This piece joins a fire nozzle to the pipe that aims it. All distances run along the jet from the tilt axis.

At 63.5 a stainless elbow ends, 76.1 outside with a 5 wall, and is welded to you. The nozzle's barrel starts at 130. It has a female G2 1/2 thread up to 149, then a smooth bore of 70 from 154. Your end, at 166, must press on a rubber ring of 60 × 69 inside the barrel. The waterway there is 60.

A 4 mm bracket with a 75.5 hole has to be held between you and the barrel's rear face. It reaches 44 from the axis, so keep any seat for it within that.

The joint must seal wherever the thread tightens, and come apart for cleaning. Test pressure is 12 bar with the outlet blocked. Outdoors, 50 a year.

Thread and seal get separate jobs here, since a thread that must also seal depends on how far it is turned. I turn the piece from 304 hollow bar, which welds to the elbow.

It is 102.5 long. The bore starts at the elbow's 66.1 and narrows to 60 over 20 mm, so the water meets no step. Outside, the pipe size swells to a shoulder of 84 at 126. The bracket lies against it and is clamped when the barrel comes home at 130.

A relief of 71.5 comes first, then the G2 1/2 thread from 135 to 151. Ahead of it a nose of 69.85 enters the 70 bore. An O-ring in its groove seals there at any angle, and the end face backs the rubber ring.

Blocked at 12 bar, the barrel pulls with 1.2 × 3,848 = 4.6 kN. The relief's 1,188 mm² carries that at 3.9 MPa.

The model, in OpenSCAD:

```openscad
// Outlet nipple.

$fn = 96;

G2_5 = 75.18;
GROOVE_W = 3.15;
GROOVE_DEEP = 2;
LEAD_IN = 0.5;
WALL = 4;
LOOP_D = 76.1;
LOOP_WALL = 5;
OUTLET_R = 63.5;
BARREL_FROM = 130;
BARREL_BORE = 60;
OUTLET_NOSE = 154;
OUTLET_SEAL = 159;
OUTLET_TO = 166;
OUTLET_SEAL_D = 70;

BRACKET_AT = BARREL_FROM - WALL;

nose = OUTLET_SEAL_D - 0.15;

// A turned piece about Z. Each row is a corner of its half section: diameter, z.
module turned(rows) {
    rotate_extrude()
        polygon([for (row = rows) [row[0] / 2, row[1]]]);
}

// The rows of a square groove in a half section.
function groove(d, root, start, width = GROOVE_W) =
    [[d, start], [root, start], [root, start + width], [d, start + width]];

turned([
    [BARREL_BORE, OUTLET_R + 20],
    [LOOP_D - 2 * LOOP_WALL, OUTLET_R],
    [LOOP_D, OUTLET_R],
    [LOOP_D, BRACKET_AT - 12],
    [84, BRACKET_AT - 6],
    [84, BRACKET_AT],
    [G2_5, BRACKET_AT],
    each groove(G2_5, 71.5, BARREL_FROM, 5),
    [G2_5, OUTLET_NOSE - 3],
    [nose, OUTLET_NOSE],
    each groove(nose, OUTLET_SEAL_D - 2 * GROOVE_DEEP, OUTLET_SEAL),
    [nose, OUTLET_TO - LEAD_IN],
    [nose - 2 * LEAD_IN, OUTLET_TO],
    [BARREL_BORE, OUTLET_TO]
]);
```
